Two of these supports hold the steel mounting rail for circuit breakers in a plastic wall box that sees wet plaster before indoor use; 120,000 are needed a year. Measured from the middle of the rail's seating plane, each stands on two bosses 38.5 mm above and below, whose tops lie 2 mm behind the plane and have pilot holes for 3.5 mm thread-forming screws, and it must take an M3 × 6 screw through the 1 mm rail at either 7.7 mm above or 7.7 mm below. The box's floor is 7 mm behind the plane, a wall stands 5.6 mm beside the line of holes, and breakers overlap the boss screws, so nothing there may stand proud; shelves under the rail's ends take screwdriver pushes, which leaves each support half of a full row's 20 N weight.

The 2 mm between bosses and rail sets the thickness, so this can be a flat strip, 10 by 92 mm, stamped from galvanised steel. With 10 N to carry, it needs no folded edges. The width leaves 0.6 mm to the wall beside it.

In 2 mm of steel an M3 thread, at 0.5 pitch, has only four turns. A collar 1.3 mm high and 5 mm across at each tapped hole would give 3.3 mm and more than six turns, but it can't be drawn from the strip: it needs 19 mm³ of steel, and a 2.5 mm tapping hole yields only 10. I therefore tap the plain strip. The four turns are enough without a separate nut: they strip at about 1.8 kN (11 mm² at 160 N/mm² in shear), while an M3 tightened to 0.5 N m pulls 0.8 kN. The rail lies on a flat face. The screw's tip reaches 5 mm behind that face and clears the floor by 2.

Every strip has tapped holes both 7.7 above and 7.7 below its middle. It therefore serves either rail height and either end of the rail. The boss holes are 4 mm, with 90° countersinks 6.6 wide that sink the heads flush under the breakers.

At this volume a progressive die pays: it pierces, countersinks and taps in one strip.

The model, in FreeCAD:

```python
"""Rail carrier."""

import FreeCAD as App
import Part
from FreeCAD import Vector

GUSSET_PITCH = 38.5
SCALLOP_PITCH = 15.4
SCALLOPS = (0.5 * SCALLOP_PITCH, 1.5 * SCALLOP_PITCH)
RAIL_Z = -SCALLOPS[0]  # the lower of the rail's two places
CARRIER_W, CARRIER_L, CARRIER_T = 10, 92, 2
M3 = 3
TAPPING_HEAD = 6.6
TAPPING_CLEAR = 4
Y = Vector(0, 1, 0)


def both(half):
    return -half, half


def peg(x, y, z, d):
    """Cylinder along y."""
    return Part.makeCylinder(d / 2, y[1] - y[0], Vector(x, y[0], z), Y)


carrier = Part.makeBox(CARRIER_W, CARRIER_T, CARRIER_L, Vector(-CARRIER_W / 2, 0, -CARRIER_L / 2))
for z in both(GUSSET_PITCH):
    # 90 degree countersink: as deep as the radius shrinks
    sink = (TAPPING_HEAD - TAPPING_CLEAR) / 2
    carrier = carrier.cut(peg(0, (0, CARRIER_T), z, TAPPING_CLEAR))
    carrier = carrier.cut(Part.makeCone(TAPPING_HEAD / 2, TAPPING_CLEAR / 2, sink, Vector(0, 0, z), Y))
for z in both(RAIL_Z):
    carrier = carrier.cut(peg(0, (0, CARRIER_T), z, M3))  # tapped in the plain strip

result = carrier.removeSplitter()
Part.show(result)
```
